A finger works a small switch under the roof of an instrument's cover through this part. With z = 0 at the top of the switch's 1.6 mm plunger, the switch's body ends at -0.5 mm, the roof's underside is at 1.2 and its outer face at 2.9. The hole above the switch is 5.0 mm square with 0.8 mm corner radii. The switch needs 2 N and moves 0.25 mm. The part must stand at least 1 mm proud even when pressed, must not fall out or rattle, and has to absorb a few tenths of a millimetre of height tolerance in the boards below. Under the roof there is room for 7 mm square. Dry indoor air, damp-cloth wiping, 20,000 a year.

Silicone lets one loose piece be both button and spring. It is compression moulded, parted at the top of its flange.

The cap is 4.6 mm square, 0.2 mm clear of the hole all round, and stands 1.5 mm proud, or 1.25 when pressed. A 6 mm flange reaches 0.5 mm under the roof on each side and keeps it in.

The flange's top lies 0.4 mm below the roof, which leaves room for tolerance. Four pips 0.7 mm tall bridge that gap and are squeezed by 0.3, so the key sits on the switch without rattling. They stand at the flange's corners, just outside the rounded corners of the hole. There they bend the 0.55 mm flange softly, with an estimated 0.4 N in all, well below the switch's 2 N.

A round foot 3.2 mm across projects 0.25 mm below the flange. It covers the plunger and leaves the flange 0.75 mm above the switch's body.

The part in build123d (millimetres):

```python
"""Set key. z = 0 is the foot that sits on the switch; four pips on the flange are drawn into the cover's roof, which they press on."""

from build123d import *

ON_FLOOR = (Align.CENTER, Align.CENTER, Align.MIN)
HEIGHT = 45
SEAM_Z = 25
PLAY = 0.1
LIP_H = 4
RECESS = 0.3
ROOF = 1.4
KEY_W = 4.6
KEY_R = 0.8
KEY_PROUD = 1.5
FLANGE_W, FLANGE_T, FLANGE_R, FLANGE_GAP = 6, 0.55, 0.5, 0.4
PIP_D, PIP_PITCH, PIP_PRESS = 0.8, 5.1, 0.3  # the pips bend the flange's corners down, with about 0.4 N against the switch's 2 N
SWITCH_H = 1.9
PLUNGER_D = 1.6
CEILING_Z = HEIGHT - RECESS - ROOF
FLANGE_Z = CEILING_Z - FLANGE_GAP
BOARD_T = 1
CARRIER_H = 9.2
MAIN_Z = SEAM_Z + LIP_H
SOCKET_Z = MAIN_Z + BOARD_T
DISPLAY_Z = SOCKET_Z + CARRIER_H
SWITCH_Z = DISPLAY_Z + BOARD_T
KEY_Z = SWITCH_Z + SWITCH_H

shoulder = Plane.XY.offset(FLANGE_Z - KEY_Z)
with BuildPart() as key:
    with BuildSketch(shoulder):
        RectangleRounded(KEY_W, KEY_W, KEY_R)
    extrude(amount=HEIGHT + KEY_PROUD - FLANGE_Z)
    fillet(key.edges().group_by(Axis.Z)[-1], 0.3)
    with BuildSketch(shoulder):
        RectangleRounded(FLANGE_W, FLANGE_W, FLANGE_R)
    extrude(amount=-FLANGE_T)
    with Locations(shoulder), GridLocations(PIP_PITCH, PIP_PITCH, 2, 2):
        Cone(PIP_D / 2, PIP_D / 2 - PLAY, FLANGE_GAP + PIP_PRESS, align=ON_FLOOR)
    Cylinder(PLUNGER_D, FLANGE_Z - KEY_Z, align=ON_FLOOR)

result = key.part
```
